On the right side of a robotic mower, feet and hands must be kept from two blade discs whose tips reach 201 mm from the centre line and run as low as 56 mm above the lawn. Design the guard for that side. With y to the rear, it mounts under the chassis floor, 88 mm above the lawn, on three bosses for 4.2 mm screws at these distances right of centre and y: (203, −78), (215, −36), (212, 58). The floor's edge runs from (235, −81) to (227, 97). The front wheel ends at y −137; the rear wheel begins at y 127 and reaches 214 mm out. Stay within 285 mm of the centre line. The guard meets kerbs and shrubs at 0.6 m/s with a 19.1 kg mower behind it (3.4 J), in sun and wet. Build rate: 30,000 a year.

The guard will be knocked often, so it should bend and spring back. Polypropylene does that, and injection moulding forms skirt, flange and end ears in one piece. It must be an impact copolymer with UV stabiliser: plain polypropylene turns brittle in the sun, and a cracked guard would bare the blades.

The skirt reaches down to 55 mm, 1 mm below the lowest blades. It flares outward by about 10 mm toward its lower edge. That puts its inner face about 45 mm from the blade tips, and lets the 3 mm wall leave the mould along the vertical pull.

The guard alone doesn't keep hands and feet out. A hand or a bare foot slides through the 55 mm under the skirt and finds the blades 45 mm further in, where ISO 13857 asks for 900 mm behind a slot this high, as children may be about. A skirt low enough to bar fingers would plough the lawn. So the designer of the mower's sensing is asked to have both discs at rest before anyone comes within 900 mm of this side, and to keep them so while anyone is there. A walker at 1.6 m/s and the mower at 0.6 m/s can close 2.2 m in a second. With 1 s allowed from first sight to discs at rest, people, small children too, must be seen 0.9 + 2.2 = 3.1 m away. The ultrasonic head on this side can't do that alone, as it can't tell a child from a shrub. Until the sensing is shown to work, hands and feet aren't safe from the blades, and no mower may be sold.

The skirt also carries a warning, KEEP HANDS AND FEET AWAY, in black letters 8 mm high. It is hot-stamped after moulding on the flat strip of the outer face between 72 and 84 mm above the lawn, since a stuck-on label holds poorly on polypropylene.

A flange 2.9 mm thick turns inward under the chassis floor, with three 4.6 mm holes for the screws from below. Above it, the wall stands outside the chassis edge, so a light knock bends the guard before it reaches the body. The ends rise into ears beside the wheels. The outermost point is 256 mm from the centre line.

The part in CadQuery (millimetres):

```python
"""Guard right. x runs from the centre line to the mower's left, so this guard lies at negative x; z = 0 is the lawn."""

import math
import cadquery as cq

FLOOR_Z = 88
GUARD = [(216, -146, 0), (245, -108, 26), (246, -80, 80), (231, 140, 0)]
GUARD_SIDE = [(-139, 86, 2), (-134, 91, 2), (-126, 118, 3), (-104, 119, 3), (-98, 101, 3), (97, 101, 3), (105, 114, 3), (130, 114, 3), (132, 86, 2), (122, 55, 10), (-130, 55, 18)]
GUARD_FLARE = [(54, 10.3), (57.2, 10.25), (62, 8.3), (72, 5), (84, 3.8), (87, 3.5), (90, 0.6), (121, 0)]  # z, outward; the warning is hot-stamped on the strip from 72 to 84
GUARD_SCREWS = [(203, -78), (215, -36), (212, 58)]
FACING_LEFT = cq.Plane.named("YZ")  # y, up, x


def tan(degrees):
    return math.tan(math.radians(degrees))


def shrunk(points, insets):
    """The corners of an anticlockwise outline after each side has moved inward."""
    out = []
    for k, p in enumerate(points):
        a, b = (p - points[k - 1]), (points[(k + 1) % len(points)] - p)
        m, n = cq.Vector(-a.y, a.x, 0).normalized(), cq.Vector(-b.y, b.x, 0).normalized()
        det = m.x * n.y - m.y * n.x
        out.append(p + cq.Vector((insets[k - 1] * n.y - insets[k] * m.y) / det, (insets[k] * m.x - insets[k - 1] * n.x) / det, 0))
    return out


def outline(corners, z=0, inset=0):
    """An anticlockwise outline through corners (x, y, radius), moved inward by inset."""
    points = shrunk([cq.Vector(c[0], c[1], z) for c in corners], [inset] * len(corners))
    arcs = []
    for k, (p, c) in enumerate(zip(points, corners)):
        a, b = (points[k - 1] - p).normalized(), (points[(k + 1) % len(points)] - p).normalized()
        r = max(c[2] - math.copysign(1, b.cross(a).z) * inset, 0.3) if c[2] else 0
        half = a.getAngle(b) / 2
        arcs.append((p + a * (r / math.tan(half)), p + (a + b).normalized() * (r / math.sin(half) - r), p + b * (r / math.tan(half)), r))
    edges = []
    for k, (start, middle, end, r) in enumerate(arcs):
        if r:
            edges.append(cq.Edge.makeThreePointArc(start, middle, end))
        edges.append(cq.Edge.makeLine(end, arcs[(k + 1) % len(arcs)][0]))
    return cq.Wire.assembleEdges(edges)


def stack(corners, levels):
    """A solid through the outline at each (height, inset)."""
    return cq.Workplane(obj=cq.Solid.makeLoft([outline(corners, z, inset) for z, inset in levels], True))


def slab(corners, z0, z1, draft=1):
    """The outline at z0, drawn to z1 with draft."""
    return stack(corners, [(z0, 0), (z1, abs(z1 - z0) * tan(draft))])


def guard_body(inset, levels=GUARD_FLARE):
    return stack([*GUARD, (150, GUARD[-1][1], 0), (150, GUARD[0][1] - 4, 0)], [(z, inset - out) for z, out in levels])


def make_guard_left():
    flange = [(196, -92, 5), (232, -112, 0), (252, -90, 0), (240, 96, 0), (205, 80, 5), (208, -20, 20)]
    side = slab(GUARD_SIDE[::-1], 180, 280, 0).val().moved(FACING_LEFT.location)
    screws = cq.Workplane("XY", origin=(0, 0, FLOOR_Z - 4)).pushPoints(GUARD_SCREWS).circle(4.6 / 2).extrude(5)
    return (
        guard_body(0)
        .cut(guard_body(3, [(53, 10.5), *GUARD_FLARE[1:5], (FLOOR_Z - 2.9, 3)]))
        .cut(guard_body(3.6, [(FLOOR_Z, 0), (122, 0.6)]))
        .cut(guard_body(3.6, [(FLOOR_Z - 4, 0.1), (FLOOR_Z + 1, 0)]).cut(slab(flange, FLOOR_Z - 5, FLOOR_Z + 2)))
        .intersect(cq.Workplane(obj=side))
        .cut(screws)
    )


part = make_guard_left()

result = part.mirror("YZ")
```
